In a motor-driven door lock, this part passes the last gear's push to the flat steel blade that works the bolt.

In mm: z from the door's inside face, radii from the blade's axis.
- Bearing: a fixed ABS tube, bore 12.0 at z 15, widening to 12.2 at its mouth at z 24.5.
- Blade 8 x 2, running right through along the axis.
- The gear's web ends at z 24.5. Two ribs stand on it from radius 9.5 to 22.9, up to z 27.7. Their pushing faces lie 3.5 off a radial line; between them the hub swings freely.
- A thumbturn stem ends at z 30. A circuit board lies at z 30.3, with a 14 hole.
- A sensor on the board reads a 4 x 2 magnet at radius 13, in line with the pushed part.
- Torque 0.6 N m either way; 73,000 openings, unlubricated. 150,000 a year.

It turns dry in an ABS tube, so I mould it in acetal, which slides well on ABS.

The journal runs from z 24.7 down to 13.5, right through the bearing. It is 11.75 mm across at its end and tapers 0.6° a side, like the bore, so the play stays near 0.22 mm along its length. A 17.9 mm flange above it runs 0.2 mm clear of the tube and gear.

A 3 mm thick arm, 7 mm wide, reaches to radius 18 and meets the ribs' faces. At radius 13 it has a pocket for the magnet; the collar round the pocket is hot-staked over it to a 3 mm opening, so no glue is needed.

The blade's slot is 2.5 x 8.5 mm at the door end, as a lead-in, and narrows to 2.2 x 8.2 mm. A 12 mm collar ends at z 29.7, 0.3 mm under the thumbturn's stem, which keeps the hub from lifting out.

The part in CadQuery (millimetres):

```python
"""Output hub."""

from math import radians, tan
import cadquery as cq

WALL = 2
RUNNING_PLAY = 0.25
TAIL_W = 8
TAIL_T = 2
GEAR_STEP = 4.5
GEAR_Z = [18, 13.5, 9]
FINAL_Z, TUBE_Z, TUBE_D, OUTPUT_D, ARM_W = GEAR_Z[0] + GEAR_STEP, 17, 15.5, 12, 7
BOLT_MAGNET_R = 13
MAGNET_TOP = 27.7
MAGNET_POCKET = 4.1
MAGNET_LIP = (3, 5.8, 0.5)
STEM_Z = 30


def rib(w, h, root, end, draft, r):
    """A drafted rib or pocket, w x h at its root."""
    high = end - root
    less = 2 * high * tan(radians(draft))
    at_root = cq.Sketch().rect(w, h).vertices().fillet(r)
    at_end = cq.Sketch().rect(w - less, h - less).vertices().fillet(r)
    return (
        cq.Workplane("XY", origin=(0, 0, root))
        .placeSketch(at_root, at_end.moved(cq.Location(cq.Vector(0, 0, high))))
        .loft(ruled=True)
    )


def magnet_seat(body):
    """A pocket whose collar is hot-staked over the magnet."""
    bore, outside, high = MAGNET_LIP
    seat = cq.Workplane("XY", origin=(0, BOLT_MAGNET_R, MAGNET_TOP))
    return (
        body.union(seat.circle(outside / 2).extrude(high))
        .cut(seat.circle(bore / 2).extrude(high))
        .cut(seat.circle(MAGNET_POCKET / 2).extrude(-2))
    )


low = FINAL_Z + WALL + 0.2
bottom = TUBE_Z - 3.5
top = STEM_Z - 0.3
boss_r = (OUTPUT_D - RUNNING_PLAY) / 2
hub_r = (TUBE_D + 2.4) / 2

hub = (
    cq.Workplane("XZ")
    .polyline([
        (0, bottom),
        (boss_r, bottom),
        (boss_r + (low - bottom) * tan(radians(0.6)), low),
        (hub_r, low),
        (hub_r, MAGNET_TOP),
        (OUTPUT_D / 2, MAGNET_TOP),
        (OUTPUT_D / 2, top),
        (0, top),
    ])
    .close()
    .revolve(360, (0, 0, 0), (0, 1, 0))
)
arm = (
    cq.Workplane("XY", origin=(0, 9, low))
    .rect(ARM_W, 18)
    .extrude(MAGNET_TOP - low)
    .edges("|Z")
    .fillet(1.5)
)
body = hub.union(arm).cut(rib(TAIL_T + 0.5, TAIL_W + 0.5, bottom, top, 0.55, 0.2))

result = magnet_seat(body)
```
